A zoom camera tilts inside a ball, and this part holds it. Use the tilt axis as datum. The part stands on a floor 77 mm below, in a round well 96 mm across, over a 20 mm spigot. Four M3 screws go down through it, 9 mm to each side and 15 fore and aft.

The camera's cradle is 50.6 mm wide and turns on 8 mm stubs in two 688 bearings, 8 × 16 × 5, whose outer faces are 33 mm from the middle. A stepper, 20 mm square with a 15 mm pilot and M2 threads 16 mm apart, drives a 90-tooth gear outside the right bearing through an 18-tooth pinion, module 1. The pinion has a set screw to reach. An optical fork outside the left arm marks the lower end of the tilt; one 2.2 mm tapping screw holds it, 26.5 mm below the axis.

Pegs on the cradle lie 47 to 63° above the lens at level, from 14.6 to 18.5 mm radius, and reach 31 mm from the middle on each side. Stop them at 23° down and 93° up; the drive gives 0.13 N m. It's warm inside. Ten a year.

Arms, floor, motor mount and stops in one piece would be costly to mill, and the loads are small: at the stops, 0.13 / 0.0165 = 8 N. Printed PA12 suits ten a year.

Printing alone is too coarse for a gear mesh. The gears need (90 + 18) / 2 = 54 mm between centres, so the motor's 15.02 mm seat, 54 mm below the axis, is bored in the same set-up as the bearing seat above it. The bearing seats are 16.04 mm, with room for bonding compound, and 5 mm deep from outside. The left one is bored too, in line with the right, as a print can't hold 0.04 mm of play. Print all three seats 1 mm under size, to leave stock for boring.

The arms are 6 mm thick and 28 mm wide. They stand 54 mm apart inside, which clears the cradle by 1.7 mm on each side. Only its pegs reach over the arms, whose round ends of 14 mm radius clear them by 0.6 mm. Lugs on both arms meet the pegs at 24° and 156°, the pegs' edges at the two limits.

The floor is 66 × 40 × 4 mm and fits the well with its corners. A groove in the right arm lets a key reach the pinion's screw. In the left one, a 14 mm hole passes leads, and a 1.8 mm hole above it takes the fork's screw.

The model, in FreeCAD:

```python
"""Yoke. About the tilt axis."""

import math
import FreeCAD as App
import Part
from FreeCAD import Vector

CLEAR = {2: 2.4, 2.5: 2.9, 3: 3.4, 4: 4.5, 5: 5.5}  # ISO 273 medium
COUNTERBORE = {3: 6, 4: 8, 5: 10}  # for cap screws
BEARINGS = {"6202": (15, 35, 11), "6801": (12, 21, 5), "6804": (20, 32, 7), "688": (8, 16, 5), "686": (6, 13, 5), "626": (6, 19, 6)}
PLAY = 0.04  # over size: seats of bonded bearings
PILOT_PLAY = 0.02  # over size: bored seats for the pilots of bought motors
BALL_H = 303
WALL = 3
PAN_GEAR_H = 217
TILT_TEETH = 90
PINION_TEETH = 18
PAN_GEAR_W = 6
TILT_DOWN, TILT_UP, TILT_OVER = 20, 90, 3  # the working range, and the way on to each hard stop
PEG_AIM, PEG_HALF, PEG_R, LUG_SPAN = 55, 8, 18.5, 20  # pegs on the cradle meet lugs on the yoke
TILT_CENTRES = (TILT_TEETH + PINION_TEETH) / 2
WELL_H = PAN_GEAR_H + PAN_GEAR_W
YOKE_T = 4
YOKE_IN = 27
YOKE_OUT = 33
YOKE_W = 28
YOKE_H = WELL_H + WALL
YOKE_SINK = 1


def polar(r, angle):
    return r * math.cos(math.radians(angle)), r * math.sin(math.radians(angle))


NEMA = {17: (42.3, 48, 31, 3, 4.5, 22, 2, 5, 24), 8: (20, 38, 16, 2, 2.5, 15, 1.5, 4, 15)}  # side, length, hole pitch, thread, its depth, pilot, its height, shaft, its length
PILOT_SEAT = NEMA[8][5] + PILOT_PLAY
YOKE_SCREWS = [(a * 9, b * 15) for a in (-1, 1) for b in (-1, 1)]
YOKE_SEAT = BEARINGS["688"][1] + PLAY  # both rings of the tilt bearings are bonded with retaining compound
FORK_Z, FORK_EAR = -19, 7.5  # the optical fork, below the tilt axis


def sector(x, inner, a0, a1):
    """Part of a ring about the tilt axis, out to the stops' radius."""
    def point(r, angle):
        return Vector(x, *polar(r, angle))

    middle = (a0 + a1) / 2
    return Part.Face(Part.Wire([
        Part.LineSegment(point(inner, a0), point(PEG_R, a0)).toShape(),
        Part.Arc(point(PEG_R, a0), point(PEG_R, middle), point(PEG_R, a1)).toShape(),
        Part.LineSegment(point(PEG_R, a1), point(inner, a1)).toShape(),
        Part.Arc(point(inner, a1), point(inner, middle), point(inner, a0)).toShape(),
    ]))


def bore(side, y, z, radius, depth=YOKE_OUT):
    """A bore from the outside of one cheek (side -1 or 1) inwards."""
    return Part.makeCylinder(radius, depth, Vector(side * YOKE_OUT, y, z), Vector(-side, 0, 0))


w, low = BEARINGS["688"][2], YOKE_H - BALL_H
first, last = PEG_AIM - PEG_HALF - TILT_DOWN - TILT_OVER, PEG_AIM + PEG_HALF + TILT_UP + TILT_OVER

plate = Part.makeBox(2 * YOKE_OUT, YOKE_W + 12, YOKE_T, Vector(-YOKE_OUT, -(YOKE_W + 12) / 2, low))
plate = plate.makeFillet(4, [e for e in plate.Edges if e.BoundBox.ZLength > YOKE_T / 2])

solids = []
for x in (-YOKE_OUT, YOKE_IN):
    r = YOKE_W / 2
    cheek = Part.Face(Part.Wire([
        Part.Arc(Vector(x, r, 0), Vector(x, 0, r), Vector(x, -r, 0)).toShape(),
        Part.LineSegment(Vector(x, -r, 0), Vector(x, -r, low)).toShape(),
        Part.LineSegment(Vector(x, -r, low), Vector(x, r, low)).toShape(),
        Part.LineSegment(Vector(x, r, low), Vector(x, r, 0)).toShape(),
    ]))
    stops = [sector(x, r - 1, a, a + LUG_SPAN) for a in (first - LUG_SPAN, last)]  # the tilt's stops
    solids += [face.extrude(Vector(YOKE_OUT - YOKE_IN, 0, 0)) for face in [cheek] + stops]
yoke = plate.multiFuse(solids).removeSplitter()

cuts = [Part.makeCylinder(BEARINGS["6804"][0] / 2 + 0.2, YOKE_T + 2, Vector(0, 0, low - 1))]
for x, y in YOKE_SCREWS:
    cuts.append(Part.makeCylinder(CLEAR[3] / 2, YOKE_T + 2, Vector(x, y, low - 1)))
    cuts.append(Part.makeCylinder(COUNTERBORE[3] / 2, YOKE_SINK + 1, Vector(x, y, low + YOKE_T - YOKE_SINK)))
for s in (-1, 1):
    cuts.append(bore(s, 0, 0, 13 / 2))
    cuts.append(bore(s, 0, 0, YOKE_SEAT / 2, w))
cuts.append(bore(1, 0, -TILT_CENTRES, PILOT_SEAT / 2))  # seat of the tilt motor, bored with that of the bearing above it
for a in (-1, 1):
    for b in (-1, 1):
        y, z = a * NEMA[8][2] / 2, b * NEMA[8][2] / 2 - TILT_CENTRES
        cuts.append(bore(1, y, z, CLEAR[2] / 2))
        cuts.append(bore(1, y, z, 4.4 / 2, 2))
cuts.append(Part.makeBox(7, YOKE_W, 4, Vector(YOKE_OUT - 7 / 2, -YOKE_W, -TILT_CENTRES - 2)))  # way for the pinion's set screw and its key
cuts.append(bore(-1, 0, -TILT_CENTRES - 4, 14 / 2))  # way for the leads
cuts.append(bore(-1, 0, FORK_Z - FORK_EAR, 1.8 / 2))
for tool in cuts:
    yoke = yoke.cut(tool)

result = yoke.removeSplitter()
Part.show(result)
```
